Design the left leg of a mini bike's fork, which also runs on upward to become the left handlebar.

Datum: centre of the front axle; x forward, y left, z up along the leg.

- The 15.86 mm axle passes through at the origin. A spacer ends at y = 62.9, and a 28 mm washer and nut clamp the leg against it.
- The tyre is 265 mm in diameter and reaches y = 45.2.
- A steering bracket is welded on. Its two ears end at y = 52, at z = 277 to 281 and 438 to 442. Its front plate lies at x = 12.7, from z = 287 to 432.
- The left hand holds a bar that ends near (-12, 255, 759) and runs mostly sideways.
- Worst load: 590 N rearward at the axle.
- Water must not collect inside. 1,000 a year.

One bent tube does both jobs, so no handlebar clamp is needed. I use 25.4 × 2.1 mm S235 tube with its centre line at y = 65. It touches the bracket's front plate, leaves 0.3 mm to the ears for welding, and stands 7 mm off the tyre.

The worst section is just under the lower ear: 590 N × 277 mm / 828 mm³ = 197 MPa, against a yield of 235.

At the axle the tube is pressed flat for 39 mm. That gives two walls, 4.2 mm thick and about 39 mm wide, with a 16.2 mm hole 18 mm from the end. No separate axle plate is needed, and the nut clamps solid metal.

Above the bracket the tube bends gently outward at z = 490, then turns about 80° into the bar. Both bends have a 55 mm radius, just over two diameters, so one bending tool makes them. A 4 mm hole in the outer side, 40 mm from the tube's end, drains the tube. The bore reaches down to the flat at z = 21, and the hole's lower edge lies 1 mm below that, at z = 20, so the water runs out; a hole 17 mm higher would leave it standing 16 mm deep. The axle's washer ends at z = 14, 6 mm short of the hole. The leg is powder-coated after welding, with the clamp faces masked.

CAD program (CadQuery, mm):

```python
"""Fork leg left."""

import math
import cadquery as cq

TUBE, WALL = 25.4, 2.1
FLAT_T, FLAT_W, FLAT_RUN = 2 * WALL, math.pi * (TUBE - WALL) / 2 + WALL, 1.2 * TUBE
EYE, AXLE_FLAT = 18, 39  # end to hole; length of the flat
AXLE_HOLE, DRAIN_D, DRAIN_AT = 16.2, 4, 40
LEG_Y = 65
LEG_R = 55
LEG_KNEE, BAR_CORNER, BAR_END = 490, (33, 96, 749), (-12, 255, 759)


def rounded(width, height, radius):
    return cq.Sketch().rect(width, height).vertices().fillet(radius)


def transition(near, far):
    """From the flat's section to the round tube's, along z."""
    return (
        cq.Workplane("XY", origin=(0, LEG_Y, AXLE_FLAT - EYE))
        .placeSketch(near, far.moved(cq.Location(cq.Vector(0, 0, FLAT_RUN))))
        .loft()
    )


def flat_end():
    """A tube's end pressed shut and pierced, along z from its tip."""
    flat = rounded(FLAT_W, FLAT_T, 0.2)
    far = TUBE + 0.04
    bore = TUBE - FLAT_T - 0.3
    outside = transition(flat, rounded(far, far, far / 2 - 0.1))
    inside = transition(
        rounded(FLAT_W - FLAT_T, 0.3, 0.1), rounded(bore, bore, bore / 2 - 0.1)
    )
    tip = cq.Workplane("XY", origin=(0, LEG_Y, -EYE)).placeSketch(flat).extrude(AXLE_FLAT)
    hole = (
        cq.Workplane("XZ", origin=(0, LEG_Y, 0))
        .circle(AXLE_HOLE / 2)
        .extrude(FLAT_T, both=True)
    )
    return outside.cut(inside).union(tip).cut(hole)


start = (0, LEG_Y, AXLE_FLAT + FLAT_RUN - EYE)
path = cq.Wire.makePolygon(
    [cq.Vector(*p) for p in (start, (0, LEG_Y, LEG_KNEE), BAR_CORNER, BAR_END)]
).fillet(LEG_R)

tube = (
    cq.Workplane(cq.Plane(origin=start, xDir=(0, 1, 0), normal=(0, 0, 1)))
    .circle(TUBE / 2)
    .circle(TUBE / 2 - WALL)
    .sweep(path)
)

# Its lower edge lies 1 mm below the bore's floor; it looks outward on a fork leg
drain = (
    cq.Workplane("XZ", origin=(0, LEG_Y, DRAIN_AT - EYE))
    .circle(DRAIN_D / 2)
    .extrude(-TUBE)
)

result = tube.union(flat_end()).cut(drain)
```
